The base of a bench thermal cycler needs a chassis that carries two 1.9 kg power supplies, the deck under four sample units, and the covers at both ends. Measured from the middle, with heights above the bench, its floor lies at 13 mm and its end walls stand 233 mm out; the deck is 428 mm wide, but above 85 mm the units' bays spread to 470 mm, and from 142 mm up their top frames reach 222 mm toward each end wall. Fans of 120 x 120 x 25 mm are changed through the floor, and warm air leaves through the end walls. When someone lifts half of the 34 kg instrument by its console, two M4 screws in the front wall, 195 mm either side and 149.5 mm up, each pull with about 125 N. It must be earthed, it meets spilled water and ethanol, and 600 are needed a year.

The pan has to be floor, end walls and earth path at once, so it is one piece of 2 mm DC01 steel, laser-cut, bent and powder-coated. That needs no mould at 600 a year.

- The floor and lower walls are 428 mm wide, like the deck. From 85.5 mm up the end walls widen to 470 mm to close the bays, and 14 mm returns stiffen their free edges.
- The returns reach in to 219 mm, where the top frames at 222 mm would strike them. Above 141 mm they are cut back to 223 mm.
- Four floor openings of 124 x 76 mm let a fan pass on edge, with 2 mm to spare at each end.
- Each end wall has 22 slots of 8 x 48 mm, about 81 cm² for the exhaust.
- A 2 mm sheet gives an M4 screw fewer than three turns, so the console's screws get 5.4 mm holes for self-clinching nuts.
- Powder insulates, and over the whole pan it would leave the earth path unsure. So before coating, the three 4 mm holes for the earth studs and the two holes for the deck's screws, 203 mm either side of the middle, are masked, with a bare round of 12 mm on the face where the toothed washer sits: above at the studs, below at the deck's screws. The nuts in the 5.4 mm holes earth the inlet bracket and the fan hatches, and powder under them would weaken their grip as well, so they are pressed in before coating, with their threads plugged. Bare DC01 rusts where water is spilled, so once the screws and nuts are tight, the bare rings round the washers are lacquered.
- The pan can earth its painted neighbours only where they are bare too. The designers of the inlet bracket and the fan hatches are asked for the same 12 mm round under the toothed washers of their screws, and the deck's designer is asked to have its nuts pressed in before coating. Without this, the earth of those pieces is not sure.

The part in build123d (millimetres):

```python
"""Pan."""

import math
from build123d import *

HALF_L, HALF_W = 233, 235  # to the outside of the end walls; to the corners
PAN_Z = 13
DECK_Z = 85
LIP_Z = 153
TOP_Z = 160
BAY_END = 223
CHASSIS_W = 214
BAY_Y = 147
STEEL = 2
HEAVY = 3
GAP = 0.2
M4 = 4
M4_CLEAR = 4.5
CLINCH_M4 = 5.4
SIDES = (-1, 1)


def pair(a, b):
    return [(-a, b), (a, b)]


def four(a, b):
    return pair(a, -b) + pair(a, b)


FEET = four(185, 203)
PAN_SCREWS = [(0, -203), (0, 203)]
REAR_SCREWS = pair(93, 61) + pair(144, 61)
PORT_Z, SWITCH_Y, ETHERNET_Y, SERIAL_Y = 133, 33, 5, -22
SWITCH_CUT = (22, 28.5)
ETHERNET_CUT = (16.5, 14)
INLET_BRACKET_SCREWS = pair(40, 72)
EARTH_STUDS = [(-200, -90), (-200, 90), (-190, 60)]
FLOOR_SCREWS = pair(120, 68)
PLINTH_SCREWS = pair(150, 32)
HOOK_SCREWS = pair(195, 149.5)
SUPPLIES = [(65, -43.5), (65, 43.5)]
SUPPLY_HOLES = four(110, 25)
HATCH_Y = 133
HATCH_OPENING = (124, 76)
HATCH_OPENING_X = 100
HATCH_SCREWS = [(x, -HATCH_Y) for x in (-170, 0, 170)]
GROMMET_D = 30
GROMMET_Z = 112
FRAME_Z = 142
HANDLE_AT = (-78, 125)
CAM_R = 14
LOCK_PINS = pair(BAY_Y - HANDLE_AT[0] - CAM_R, HANDLE_AT[1])
CUT = Mode.SUBTRACT
STANDING = (Align.CENTER, Align.CENTER, Align.MIN)


def at_x(x):
    """Sketch plane in y and z; it extrudes toward +x."""
    return Plane.YZ.offset(x)


def at_y(y):
    """Sketch plane in x and z; it extrudes toward -y."""
    return Plane.XZ.offset(-y)


def at_z(z):
    return Plane.XY.offset(z)


def mirrored(half):
    """A symmetric run of points from its right half."""
    return [(-a, b) for a, b in reversed(half)] + half


def both_rows(points):
    """Places on the base, and the same half a turn round."""
    return points + [(-x, -y) for x, y in points]


def pad(plane, size, depth, at=((0, 0),), r=0, taper=0, both=False, mode=Mode.ADD):
    """Sketches rectangles, with corners of radius r, and extrudes them."""
    with BuildSketch(plane) as sketch:
        with Locations(*at):
            if 2 * r == min(size):
                SlotOverall(max(size), min(size), rotation=90 * (size[1] > size[0]))
            elif r:
                RectangleRounded(*size, r)
            else:
                Rectangle(*size)
    extrude(sketch.sketch, depth, dir=plane.z_dir, taper=taper, both=both, mode=mode)


def profile(plane, points, depth, r=0, taper=0, both=False, mode=Mode.ADD):
    """Sketches a polygon, with corners of radius r, and extrudes it."""
    with BuildSketch(plane) as sketch:
        Polygon(*points, align=None)
        if r:
            fillet(sketch.vertices(), r)
    extrude(sketch.sketch, depth, dir=plane.z_dir, taper=taper, both=both, mode=mode)


def posts(plane, points, d, depth, taper=0, mode=Mode.ADD):
    """Round bosses that stand on a plane and narrow away from it."""
    tip = d / 2 - abs(depth) * math.tan(math.radians(taper))
    with Locations(*[plane.location * Pos(*p) * Rot(180 * (depth < 0), 0, 0) for p in points]):
        if taper:
            Cone(d / 2, tip, abs(depth), align=STANDING, mode=mode)
        else:
            Cylinder(d / 2, abs(depth), align=STANDING, mode=mode)


def holes(plane, points, d, depth, taper=0):
    posts(plane, points, d, depth, taper, CUT)


def bent(plane, middle, t, width, radius=None, both=False):
    """Sheet of thickness t, bent along its middle line with an inside radius of t."""
    with BuildSketch(plane) as section:
        with BuildLine():
            path = FilletPolyline(*middle, radius=(radius or t) + t / 2, mode=Mode.PRIVATE)
            faces = [path.wire().offset_2d(t / 2, side=side, closed=False) for side in (Side.LEFT, Side.RIGHT)]
            add(faces)
            for end in (middle[0], middle[-1]):
                Line(*[face.vertices().sort_by_distance(end)[0] for face in faces])
        make_face()
    extrude(section.sketch, width, dir=plane.z_dir, both=both)


wall, floor, corner = HALF_L - STEEL / 2, PAN_Z + STEEL / 2, HALF_W - STEEL / 2
rear, front, under = at_x(-HALF_L), at_x(HALF_L - STEEL), at_z(PAN_Z)
with BuildPart() as pan:
    bent(at_z(DECK_Z + 0.5), [(219, -corner), (wall, -corner), (wall, corner), (219, corner)], STEEL, LIP_Z - DECK_Z - 1)
    mirror(about=Plane.YZ)
    pad(at_z(FRAME_Z - 1), (2 * BAY_END, 2 * HALF_W), 20, mode=CUT)
    bent(at_y(0), mirrored([(wall, floor), (wall, TOP_Z - HEAVY - GAP)]), STEEL, CHASSIS_W, both=True)
    pad(at_x(0), (8, 48), HALF_L, [(s * (88 + 11 * k), 118) for s in SIDES for k in range(11)], r=4, both=True, mode=CUT)  # exhaust
    pad(under, HATCH_OPENING, STEEL, four(HATCH_OPENING_X, HATCH_Y), r=3, mode=CUT)  # air comes in and the fans come out here
    holes(under, both_rows(HATCH_SCREWS), CLINCH_M4, STEEL)
    holes(under, FEET + PAN_SCREWS + [(x + u, y + v) for x, y in SUPPLIES for u, v in SUPPLY_HOLES], M4_CLEAR, STEEL)
    holes(under, EARTH_STUDS, M4, STEEL)  # masked for 12 mm round these above, and round PAN_SCREWS below, to earth through bare steel
    holes(rear, REAR_SCREWS + LOCK_PINS, M4_CLEAR, STEEL)
    holes(rear, INLET_BRACKET_SCREWS, CLINCH_M4, STEEL)
    profile(rear, [(SERIAL_Y + u, PORT_Z + v) for u, v in mirrored([(8.75, -5.7), (10.75, 5.7)])], STEEL, mode=CUT)  # IEC 60807, shell size E
    pad(rear, (28.1, 3.1), STEEL, [(SERIAL_Y, PORT_Z)], r=1.55, mode=CUT)
    for size, y in ((SWITCH_CUT, SWITCH_Y), (ETHERNET_CUT, ETHERNET_Y)):
        pad(rear, size, STEEL, [(y, PORT_Z)], mode=CUT)
    pad(rear, (98, 36), STEEL, [(0, 40)], r=4, mode=CUT)
    holes(front, FLOOR_SCREWS + PLINTH_SCREWS + LOCK_PINS, M4_CLEAR, STEEL)
    holes(front, HOOK_SCREWS, CLINCH_M4, STEEL)
    holes(front, [(0, GROMMET_Z)], GROMMET_D, STEEL)

result = pan.part
```
